This casing surrounds the wheel of a small sea water pump and gathers water and air into one outlet. The datum is the motor's front face, with z forward along the shaft. The motor has a pilot 80 mm across and 3.4 mm high with a 79 x 2.5 mm O-ring, and three M4 threads on a 48 mm radius at 0, 90 and 180 degrees. A loose plate, 83.6 mm across, lies from z 3.4 to 6.2 and must be kept in. The wheel is 64 mm across and ends at z 27. In front, a nozzle enters with a 31.8 mm spigot, 11 mm long, sealed by an O-ring. Toward 0 degrees, a PVC adapter with a spigot 34.9 mm across and 20 mm long is cemented in, its axis 22 mm below the shaft at z 20. The sump's floor is 52 mm below the shaft. Between them, under the casing, lies the pump's foot plate, 97 mm wide and centred on the shaft: its top is 44 mm below the shaft, and a channel in it, 34 mm wide and 3 mm deep, runs along the shaft to take the casing's underside. Pressure reaches 0.5 bar. 300 a year.

Cutting this shape from solid would be slow, so it is moulded in PVC, which also bonds to the adapter. The tool parts through the outlet's axis; one slide forms the outlet's bore, and faces carry about 1 degree of draft.

A round room of 82 mm leaves about 9 mm round the wheel. Its mouth widens to 84 mm to squeeze the motor's O-ring, and the step between the two, at z 6.5, shuts in the loose plate. The eye is 32 mm across and starts at z 29, 2 mm ahead of the wheel.

At 0.5 bar the casing is pushed off with 277 N. The two side lugs carry nearly all of it, 139 N each, or 16 MPa in an M4 screw. A fourth lug below would reach 53.5 mm down, through the foot plate and into the floor. The outlet has a 26 mm bore, a 35 mm socket and an outside thread.

The model, in OpenSCAD:

```openscad
// Volute.

$fn = 192;

EPS = 0.01;
BREAK = 0.5;
INLET_Z = 30;
PUMP_Z = 52;
DRAFT = 1;
OUT_Y = INLET_Z - PUMP_Z;
OUT_Z = 20;
VOLUTE_R = 46;
FRONT_R = 43.5;
VOLUTE_L = 39;
RIM_R = 40.5;
RIM_H = 2;
WALL = 3;
SEAT_R = 42;
SEAT_L = 6.5;
ROOM_R = 41;
EYE_D = 32;
EYE_FROM = 29;
EYE_TO = 40;
OUT_NECK_D = 36;
OUT_D = 44;
OUT_FROM = 56;
OUT_TO = 80;
OUT_PITCH = 2;  // the thread is drawn as rings
OUT_BORE = 26;
OUT_SOCKET = 35;
OUT_SOCKET_L = 21;
LUG_ANGLES = [0, 90, 180];
LUG_W = 15;
LUG_R = 53.5;
LUG_L = 20;
LUG_CIRCLE = 48;
LUG_SEAT = 8;
M4_CLEAR = 4.5;
M4_BORE = 7.5;
SLOPE = tan(DRAFT);

function polar(r, angle) = [r * cos(angle), r * sin(angle)];

// A half section through [radius, z] points, revolved about Z.
module turned(points) {
    rotate_extrude() polygon(points);
}

// Lays a part drawn along Z on the outlet's axis, pointing along +X.
module at_outlet() {
    translate([0, OUT_Y, OUT_Z]) rotate([0, 90, 0]) children();
}

// The screw lugs, widest at start and drafted toward the rear.
module lugs(width, start) {
    corner = width / 2 - WALL;
    for (angle = LUG_ANGLES)
        translate(polar(LUG_R - width / 2, angle))
            hull()
                for (x = [-corner, corner], y = [-corner, corner])
                    translate([x, y, start - LUG_L])
                        cylinder(h = LUG_L, r1 = WALL - SLOPE * LUG_L, r2 = WALL);
}

LUG_HOLES = [for (angle = LUG_ANGLES) polar(LUG_CIRCLE, angle)];
VOLUTE_FACE = VOLUTE_L - RIM_H;

module volute_room() {
    roof = VOLUTE_FACE - WALL;
    turned([
        [0, -EPS],
        [SEAT_R + BREAK, -EPS],
        [SEAT_R + BREAK, 0],
        [SEAT_R + SLOPE * SEAT_L / 3, BREAK],
        [SEAT_R - SLOPE * SEAT_L / 3, SEAT_L],
        [ROOM_R, SEAT_L],
        [ROOM_R - SLOPE * roof, roof],
        [EYE_D / 2 + WALL + BREAK, roof],
        [EYE_D / 2 + WALL, EYE_FROM],
        [0, EYE_FROM],
    ]);
}

module volute_outlet() {
    step = OUT_TO - OUT_SOCKET_L;
    mouth_r = OUT_SOCKET / 2 + SLOPE * OUT_SOCKET_L / 2;
    at_outlet() turned([
        [0, OUT_BORE / 2],
        [OUT_BORE / 2 - SLOPE * step / 2, OUT_BORE / 2],
        [OUT_BORE / 2, step],
        [OUT_SOCKET / 2, step],
        [mouth_r, OUT_TO],
        [mouth_r, OUT_TO + EPS],
        [0, OUT_TO + EPS],
    ]);
}

module volute_screw_holes() {
    bore_r = M4_BORE / 2 + SLOPE * (LUG_L - LUG_SEAT);
    for (p = LUG_HOLES)
        translate(p) turned([
            [0, -EPS],
            [M4_CLEAR / 2, -EPS],
            [M4_CLEAR / 2, 0],
            [M4_CLEAR / 2 + SLOPE * LUG_SEAT, LUG_SEAT],
            [M4_BORE / 2, LUG_SEAT],
            [bore_r, LUG_L],
            [bore_r, LUG_L + EPS],
            [0, LUG_L + EPS],
        ]);
}

module spout() {
    crests = [
        for (k = [0 : 2 * (OUT_TO - OUT_FROM) / OUT_PITCH])
            [OUT_D / 2 - k % 2 * OUT_PITCH / 2, OUT_FROM + k * OUT_PITCH / 2]
    ];
    at_outlet() turned(concat(
        [[0, 0], [OUT_NECK_D / 2, 0], [OUT_NECK_D / 2, OUT_FROM - BREAK]],
        crests,
        [[0, OUT_TO]]
    ));
}

module body() {
    turned([
        [0, 0],
        [VOLUTE_R - SLOPE * OUT_Z, 0],
        [VOLUTE_R, OUT_Z],
        [FRONT_R, OUT_Z],
        [FRONT_R - SLOPE * OUT_Z, VOLUTE_L],
        [0, VOLUTE_L],
    ]);
}

module rim() {
    turned([
        [0, VOLUTE_FACE],
        [RIM_R - BREAK, VOLUTE_FACE],
        [RIM_R, VOLUTE_L],
        [RIM_R, VOLUTE_L + EPS],
        [0, VOLUTE_L + EPS],
    ]);
}

module eye_wall() {
    foot_r = EYE_D / 2 + WALL + BREAK;
    turned([
        [0, VOLUTE_FACE - EPS],
        [foot_r, VOLUTE_FACE - EPS],
        [foot_r, VOLUTE_FACE],
        [EYE_D / 2 + WALL, EYE_TO],
        [0, EYE_TO],
    ]);
}

module eye() {
    mouth = EYE_D + 1.2 * SLOPE * (EYE_TO - EYE_FROM);
    turned([
        [0, EYE_FROM - EPS],
        [EYE_D / 2, EYE_FROM - EPS],
        [EYE_D / 2, EYE_FROM],
        [mouth / 2 - 0.6 * SLOPE * BREAK, EYE_TO - BREAK],
        [mouth / 2 + BREAK, EYE_TO],  // leads the nozzle's O-ring in
        [mouth / 2 + BREAK, EYE_TO + EPS],
        [0, EYE_TO + EPS],
    ]);
}

difference() {
    union() {
        difference() {
            union() {
                body();
                lugs(LUG_W, OUT_Z);
                spout();
            }
            rim();
        }
        eye_wall();
    }
    volute_room();
    volute_outlet();
    volute_screw_holes();
    eye();
}
```
